- The visible surround of a toy drone's camera. It also holds the camera module square and in line.
- Datum: the centre of the ball-shaped case, with the lens looking along −y.
- Module: a barrel 8 mm in diameter from y = −27.6 to −23.5. Behind it is a holder 8.4 mm square and 5 mm deep, then a sensor board 8.6 mm square. Both have their corners rounded to a radius of 1 mm. It arrives focused and must not turn.
- Case: two halves that close from the sides round an oval opening, 14.2 mm wide, from z = −7.1 to 12.6. The case's front is at y = −21.
- Each half has a slot for locating this part: y = −13.9 to −15.1, 7.2 mm high and centred on z = 0, ending 9.1 mm from the middle.
- The lens must be shielded when the drone noses into something.
- The picture's corners must stay free.
- Made 200,000 times a year, in a colour that sets it off from the white case.

The module has no screw holes, so it will be glued. That settles the material: ABS takes glue readily, where PP would need priming. It is injection moulded in grey.

The body is an oval tube, 14 × 19.5 mm, with 1.1 mm walls. It runs from y = −14 to −28.4, so its rim stands 0.8 mm ahead of the barrel and takes a knock first. The mouth of the bore flares at 35° to keep the picture's corners free.

Inside, a round tube fits the barrel with 0.05 mm of play. Four ribs lie against the square holder's sides and stop it from turning while the glue sets.

Two ears at the back, 1 mm thick and 18 mm across, drop into the case's slots and are trapped when the halves close.

Everything inside opens to the back, so two mould plates are enough. The gate is under the back rim, inside the case. On an ear's end, with only 0.1 mm of room, its mark would hold the halves apart.

The part in CadQuery (millimetres):

```python
"""Bezel."""

import math
import cadquery as cq

DRAFT = 0.6
CORNERS = [(1, -1), (-1, -1), (-1, 1), (1, 1)]  # signs of x and z
SNOUT_W, SNOUT_RISE, SNOUT_FRONT, SNOUT_BACK, BEZEL_WALL = 14, 5.5, -28.4, -14, 1.1
BARREL_D = 8
BARREL_SHOULDER = -23.5
HOLDER_HALF, HOLDER_L = 4.2, 5


def lean(height, draft=DRAFT):
    return abs(height) * math.tan(math.radians(draft))


def post(d, root, tip, draft=DRAFT):
    """A boss, pin or cored hole along -y, d across at its tip and wider toward its root."""
    high = abs(tip - root)
    cone = cq.Solid.makeCone(
        d / 2 + lean(high, draft), d / 2, high, cq.Vector(0, -root, 0), cq.Vector(0, root - tip, 0)
    )
    return cq.Workplane(obj=cone)


def snout(width, length):
    """A drafted upright slot, from the back of the snout forward."""
    return (
        cq.Workplane("XZ")
        .workplane(offset=back)
        .center(0, SNOUT_RISE / 2)
        .slot2D(SNOUT_RISE + width, width, 90)
        .extrude(length, taper=1)
    )


back, front = -SNOUT_BACK, -SNOUT_FRONT
bezel = snout(SNOUT_W, front - back).faces("<Y").edges().fillet(1.2)
ears = cq.Workplane("XZ").workplane(offset=back).rect(SNOUT_W + 4, 5.6).extrude(1)
bezel = bezel.union(ears)
bezel = bezel.cut(snout(SNOUT_W - 2 * BEZEL_WALL, front - back - BEZEL_WALL))
bezel = bezel.union(post(BARREL_D + 2.1, front - 0.5, -BARREL_SHOULDER))

# ribs that hold the sensor's square holder level
rib_root, rib_tip = front - 0.9, 1 - BARREL_SHOULDER - HOLDER_L
grow = lean(rib_root - rib_tip)
for x, z in CORNERS:
    x0, x1 = HOLDER_HALF + 0.04, 5.8 + 0.2 * z
    rib = (
        cq.Workplane("ZX")
        .workplane(offset=-rib_root)
        .center(z * (2 + 2.9) / 2, x * (x0 + x1) / 2)
        .rect(2.9 - 2 + 2 * grow, x1 - x0 + 2 * grow)
        .extrude(rib_root - rib_tip, taper=DRAFT)
    )
    bezel = bezel.union(rib)

bore = cq.Workplane("XZ").workplane(offset=back).circle((BARREL_D + 0.05) / 2).extrude(front - back)
bezel = (
    bezel.cut(bore)
    .cut(post(BARREL_D + 0.05, front, front - 0.7, draft=35))
    .cut(post(BARREL_D + 0.05, -BARREL_SHOULDER, 0.3 - BARREL_SHOULDER, draft=30))
)

result = bezel
```
